- Spreads the light of a corner lamp on a delivery robot and closes its window in the outer cover.
- Datum: centre of the cover's rounded corner, at the underside of the plate above.
- Cover: 3 mm thick, outer radius 97.2 at the datum, widening by 1 degree downward.
- Window, seen from the front: top edge at 0.3, from 30.2 inboard to 88.4 outboard; bottom edge at −19.3, from 39.5 inboard to 81.2 outboard.
- Plate: M3 threads at radius 74, 20 degrees either side of a line 28 degrees outboard of straight ahead; an 8 mm hole between them.
- LED board, radius 60 to 92, hangs below on the same screws.
- Exposed to knocks and cleaning cloths.
- 4,000 a year.

The lens has to continue the cover's surface, so I take it from the same curved 3 mm wall, cut 0.3 mm inside the window's outline all round, with 4 mm corners. Opal polycarbonate hides the separate LEDs and is tough against knocks.

Screws through the lit face would show. A 2.5 mm shelf runs inward from the lens's top edge instead, flat against the plate, with two 3.4 mm holes at radius 74. The LED board bears on its underside, so two screws hold lens and board together, and the board's edge ends about 2 mm behind the lens. The shelf's inside corner is rounded by 1.25 mm.

The part is moulded with an upward pull. It is fed on top of the shelf, where the plate's 8 mm hole leaves room for the gate's stub. Where the lens runs round the corner its inner edge would end in a thin sliver, so that tip is cut blunt.

CAD program (build123d, mm):

```python
"""Left diffuser. The front is -y and z points up; the brief's datum lies at (-125, -167.5, 200)."""

from functools import cache
from math import cos, radians, sin, tan
from build123d import *

WIDTH = 450
LENGTH = 535
BASE_R = 100
WALL = 3
THIN = 2.5
DRAFT = 1
THIN_R = THIN / 2
SHELL_Z = 38
SHOULDER_Z = 212
SLOT_Z = 222
LAMP_SHAPE, LAMP_R = [(86, 181), (206, 181), (213, 200), (95, 200)], 4
LAMP_TIP_X, LAMP_TIP = 200, [(-219.5, 181), (-205, 181), (-205, 200)]  # blunts the lens's inner edge where it runs round the corner
PLATE = 3
UPPER_Z = 203
LAMP_MID, LAMP_SCREW_R, LAMP_SCREW_TURN, LIGHT_BOARD = 28, 74, 20, (60, 92, 28)  # inner and outer radius, half angle
X, Y, Z = Vector(1, 0, 0), Vector(0, 1, 0), Vector(0, 0, 1)
SIDES = (-1, 1)
CUT, KEEP = Mode.SUBTRACT, Mode.INTERSECT
STANDING = (Align.CENTER, Align.CENTER, Align.MIN)


def slope(angle):
    return tan(radians(angle))


def level(z):
    return Plane.XY.offset(z)


def fore(y):
    """Looks forward; its sketch is (x, z)."""
    return Plane((0, y, 0), X, -Y)


def beside(x):
    """Looks right; its sketch is (y, z)."""
    return Plane.YZ.offset(x)


def facing(at, way, across=None):
    return Location(Plane(at, x_dir=across, z_dir=way))


def polar(r, angle, centre=(0, 0)):
    return (centre[0] + r * cos(radians(angle)), centre[1] + r * sin(radians(angle)))


def at_z(points, z):
    return [(x, y, z) for x, y in points]


BASE_CORNER = (WIDTH / 2 - BASE_R, BASE_R - LENGTH / 2)
LAMP_SCREWS = [polar(LAMP_SCREW_R, LAMP_MID - 90 + s * LAMP_SCREW_TURN, BASE_CORNER) for s in SIDES]


def shape(points, r=0):
    with BuildSketch() as s:
        Polygon(*points, align=None)
        if r:
            fillet(s.vertices(), r)
    return s.sketch


def oblong(w, h, r=0, *centres):
    with BuildSketch() as s:
        with Locations(*(centres or [(0, 0)])):
            RectangleRounded(w, h, r) if r else Rectangle(w, h)
    return s.sketch


def sector(r0, r1, middle, half, centre=(0, 0)):
    with BuildSketch() as s:
        with Locations(centre):
            Circle(r1)
            Circle(r0, mode=CUT)
        add(shape([centre, polar(2 * r1, middle - half, centre), polar(2 * r1, middle + half, centre)]), mode=KEEP)
    return s.sketch


def pad(sketch, plane, depth, draft=0, mode=Mode.ADD):
    extrude(plane * sketch, amount=depth, taper=draft, mode=mode)


def pocket(sketch, plane, depth, draft=0):
    pad(sketch, plane, depth, draft, CUT)


def bosses(d, starts, way, length, draft=0, mode=Mode.ADD):
    with Locations(*[facing(p, way) for p in starts]):
        if draft:
            Cone(d / 2, d / 2 - length * slope(draft), length, align=STANDING, mode=mode)
        else:
            Cylinder(d / 2, length, align=STANDING, mode=mode)


def holes(d, starts, way, depth, draft=0):
    bosses(d, starts, way, depth, draft, CUT)


def pierce(d, points, top, t=PLATE):
    holes(d, at_z(points, top), -Z, t)


def edges_on(part, plane):
    return part.edges().filter_by(lambda e: all(abs(plane.to_local_coords(e @ k).Z) < 0.01 for k in (0, 0.3, 1)))


def inside_corners(part, edges):
    """Those of the edges at which two faces meet in a sharp hollow corner."""
    rims = [(face, set(face.edges())) for face in part.faces()]

    def hollow(edge):
        normals = [face.normal_at(edge @ 0.5) for face, rim in rims if edge in rim]
        return normals[0].get_angle(normals[-1]) > 30 and part.is_inside(edge @ 0.5 + (normals[0] - normals[-1]) * 0.05)
    return edges.filter_by(hollow)


def base_outline(inset=0):
    return oblong(WIDTH - 2 * inset, LENGTH - 2 * inset, BASE_R - inset)


@cache
def front_body(w=0):
    """The cover's outer form as a solid, w inside its outer face."""
    with BuildPart() as p:
        pad(base_outline(w), level(SHELL_Z), SLOT_Z - w - SHELL_Z, DRAFT)
        chamfer(p.edges().group_by(Axis.Z)[-1], SLOT_Z - SHOULDER_Z - 0.6 * w)
        if w:
            fillet(p.edges().filter_by(Plane.XY).filter_by_position(Axis.Z, SHOULDER_Z - w, SLOT_Z), w)
    return p.part


def lamp_shape(side=1):
    return shape([(side * x, z) for x, z in LAMP_SHAPE], LAMP_R)


def make_right_diffuser():
    top = UPPER_Z - PLATE
    with BuildPart() as p:
        add(front_body())
        add(front_body(WALL), mode=CUT)
        pad(lamp_shape(), fore(BASE_CORNER[1]), BASE_R + 5, mode=KEEP)
        pocket(shape(LAMP_TIP), beside(LAMP_TIP_X), 20)
        pad(sector(LIGHT_BOARD[0] + 4, BASE_R - 4.5, LAMP_MID - 90, LIGHT_BOARD[2] - 1, BASE_CORNER), level(top), -THIN)  # shelf
        fillet(inside_corners(p.part, edges_on(p, level(top - THIN))), THIN_R)
        pierce(3.4, LAMP_SCREWS, top)
    return p.part


with BuildPart() as p:
    mirror(make_right_diffuser(), Plane.YZ)

result = p.part
```
